Design the rim of a 65 mm wheel for a learner's robot car. Datum: wheel axis, with z = 0 at the middle of the tread and plus z outward.

- Shaft: 5.4 mm round and flats 3.7 mm apart at mid-length, drafted 0.6 degrees, from z = -18.2 to its tip at z = -10. The wheel is pushed on by hand and stops on the tip.
- Tyre: soft rubber, 26 mm wide. Its beads have a 46.2 mm bore, are 2.3 mm wide, and their outer faces lie 22 mm apart. Its sidewalls start at 50.6 mm diameter. It is fitted by hand, without glue.
- Torque up to 0.076 N m; 25 N pressed on the tread.
- Behind the wheel, the gearbox face is at z = -19. Screw heads 19 to 25 mm from the axis reach z = -13.6.
- The outside is on show.
- 100,000 a year, at two per car.

The tyre has to hold by stretch alone, so its beads sit in a well of 47.4 mm diameter, 2.6 % over their bore. Flanges 1.6 mm high keep them in. That well is an undercut, so the ABS mould has a split ring round it; everything else draws along the axis.

The barrel is 25 mm wide and stops at z = -12.5, 1.1 mm short of the screw heads. Only the slim 9 mm hub reaches further, to z = -17.8, to take 7.8 mm of shaft. The socket is 0.05 mm tight across the flats and clear on the round, which keeps the push within a hand's strength.

Five spokes near the outer face join hub and barrel. They are hollow from behind, with walls near the barrel's 1.5 mm, to limit sink marks on the visible side. The hub overhangs them by 22 mm, so a rib runs from it along each spoke to brace it.

The model, in CadQuery:

```python
"""Rim."""

import math
import cadquery as cq

DRAFT = 0.6  # of the mouldings, degrees
BOX_T = 18.8
BOX_FACE = BOX_T / 2
SHAFT_D, SHAFT_FLATS, SHAFT_END = 5.4, 3.7, 18.4
SHAFT_SHOULDER = 10.2
PRESS = 0.05  # the socket is this tight across the shaft's flats and as loose on its round, and goes on with about 40 N
SHEET = 3
DECK_HALF = 51.4
GEARBOX_X = DECK_HALF - SHEET - BOX_FACE
WHEEL_X = 67.4
RIM_R, RIM_W, FLANGE_T, WELL_R, BARREL_R = 25.3, 25, 1.5, 23.7, 22.2
LIP_R, LIP_STEP, RING_R = 24, 0.4, 21
SPOKES, SPOKE_TIP_W, VALLEY_R, VALLEY_FILLET = 5, 6, 10.6, 2.5
STAR_BACK, STAR_HUB_Z, STAR_TIP_Z, STAR_WALL, STAR_RIB = 4.2, 10.6, 8, 1.4, 1.3
DISH_R, DISH_FLOOR_R, DISH_Z, CAP_R, CAP_Z = 8.6, 7.2, 5.6, 4.4, 7.8
HUB_D, HUB_CORE_D, SOCKET_DEPTH = 9, 3.2, 7.8
WHEEL_Z = WHEEL_X - GEARBOX_X
HUB_END = SHAFT_END - SOCKET_DEPTH - WHEEL_Z


def lean(height):
    """How far a drafted wall of this height leans."""
    return height * math.tan(math.radians(DRAFT))


def polar(radius, degrees):
    return radius * math.cos(math.radians(degrees)), radius * math.sin(math.radians(degrees))


def flatted(diameter, flats):
    """A circle with two flats that face y."""
    return cq.Sketch().circle(diameter / 2).rect(diameter + 1, flats, mode="i").clean()


def shaft_section(z, tight=0.0):
    """The TT standard's shaft, 5.4 with flats 3.7 apart at the middle of its drafted end, as it is at z, counted here from the gearbox's middle, 28.4 inboard of the wheel's z = 0; or a socket that grips the flats only."""
    more = 2 * lean((SHAFT_SHOULDER + SHAFT_END) / 2 - z)
    return flatted(SHAFT_D + more + abs(tight), SHAFT_FLATS + more - tight)


def spoke_pockets():
    """The spokes are hollow from behind, on both sides of a rib."""
    inner, outer = DISH_R + STAR_WALL, RING_R - 0.5
    rib = STAR_RIB / 2
    under_face = (
        cq.Workplane("XZ")
        .polyline([(0, 0), (BARREL_R, 0), (BARREL_R, STAR_TIP_Z - STAR_WALL), (DISH_R, STAR_HUB_Z - STAR_WALL), (0, STAR_HUB_Z - STAR_WALL)])
        .close()
        .revolve(360, (0, 0), (0, 1))
    )
    return (
        cq.Workplane("XY", origin=(0, 0, STAR_BACK))
        .polyline([(inner, -4.2), (outer, -1.8), (outer, -rib), (inner, -rib)]).close()
        .polyline([(inner, rib), (outer, rib), (outer, 1.8), (inner, 4.2)]).close()
        .extrude(STAR_HUB_Z - STAR_BACK, taper=DRAFT)
        .intersect(under_face)
    )


def star():
    reach = BARREL_R + 0.6
    tip_r = math.hypot(reach, SPOKE_TIP_W / 2)
    tip_angle = math.degrees(math.atan2(SPOKE_TIP_W / 2, reach))
    corners = []
    for k in range(SPOKES):
        way = 180 + 360 * k / SPOKES
        corners += [polar(tip_r, way - tip_angle), polar(tip_r, way + tip_angle), polar(VALLEY_R, way + 180 / SPOKES)]
    valleys = cq.selectors.BoxSelector((-VALLEY_R - 1, -VALLEY_R - 1, -1), (VALLEY_R + 1, VALLEY_R + 1, 1))
    outline = cq.Sketch().polygon(corners + corners[:1]).vertices(valleys).fillet(VALLEY_FILLET)

    # crowned face, with the dish and its closed cap
    crown = (
        cq.Workplane("XZ")
        .polyline([
            (0, 0), (WELL_R, 0), (WELL_R, STAR_TIP_Z), (DISH_R + 1, STAR_HUB_Z), (DISH_R, STAR_HUB_Z), (DISH_FLOOR_R, DISH_Z),
            (CAP_R + 0.2, DISH_Z), (CAP_R, CAP_Z - 0.4), (CAP_R - 0.4, CAP_Z), (0, CAP_Z),
        ])
        .close()
        .revolve(360, (0, 0), (0, 1))
    )
    spokes = (
        cq.Workplane("XY", origin=(0, 0, STAR_BACK))
        .placeSketch(outline)
        .extrude(STAR_HUB_Z - STAR_BACK + 1, taper=DRAFT)
        .intersect(crown)
    )
    pockets = spoke_pockets()
    for k in range(SPOKES):
        spokes = spokes.cut(pockets.rotate((0, 0, 0), (0, 0, 1), 180 + 360 * k / SPOKES))
    return spokes


def hub_bore():
    """Socket for the TT standard's flatted shaft, which stops on its floor; the rest of the hub is cored."""
    mouth = cq.Workplane("XY", origin=(0, 0, HUB_END))
    socket = mouth.placeSketch(shaft_section(SHAFT_END - SOCKET_DEPTH, PRESS)).extrude(SOCKET_DEPTH, taper=DRAFT)
    lead_in = (
        cq.Workplane("XY", origin=(0, 0, HUB_END))
        .placeSketch(flatted(SHAFT_D + 0.7, SHAFT_FLATS + 0.7))
        .extrude(0.5, taper=45)
    )
    length = CAP_Z - STAR_WALL - HUB_END - SOCKET_DEPTH
    core = cq.Solid.makeCone(HUB_CORE_D / 2, HUB_CORE_D / 2 - lean(length), length, cq.Vector(0, 0, HUB_END + SOCKET_DEPTH))
    return socket.union(lead_in).union(cq.Workplane(obj=core))


edge, well = RIM_W / 2, RIM_W / 2 - FLANGE_T

# barrel with the tyre's well between two flanges
rim = (
    cq.Workplane("XZ")
    .polyline([
        (BARREL_R + lean(edge + STAR_BACK), -edge), (RIM_R - 0.4, -edge), (RIM_R, 0.4 - edge), (RIM_R, -well - 0.05), (WELL_R, -well),
        (WELL_R, well), (RIM_R, well + 0.05), (RIM_R, edge - 0.4), (RIM_R - 0.4, edge), (LIP_R, edge), (LIP_R - LIP_STEP, edge - LIP_STEP),
        (BARREL_R + 0.6, edge - LIP_STEP), (BARREL_R + 0.2, edge - 2 * LIP_STEP), (BARREL_R, STAR_BACK + STAR_WALL),
        (RING_R, STAR_BACK + STAR_WALL), (RING_R, STAR_BACK), (BARREL_R, STAR_BACK),
    ])
    .close()
    .revolve(360, (0, 0), (0, 1))
)
rim = rim.union(star())

hub = cq.Solid.makeCone(HUB_D / 2, HUB_D / 2 + lean(STAR_BACK - HUB_END), STAR_BACK - HUB_END, cq.Vector(0, 0, HUB_END))
rim = rim.union(cq.Workplane(obj=hub))

# a rib from the hub along each spoke
rib = (
    cq.Workplane("XY", origin=(0, 0, -STAR_BACK))
    .rect(HUB_D / 2, STAR_RIB - 0.3, centered=(False, True))
    .workplane(offset=2 * STAR_BACK)
    .rect(RING_R, STAR_RIB, centered=(False, True))
    .loft(ruled=True)
)
for k in range(SPOKES):
    rim = rim.union(rib.rotate((0, 0, 0), (0, 0, 1), 180 + 360 * k / SPOKES))

rim = rim.cut(hub_bore())

result = rim
```
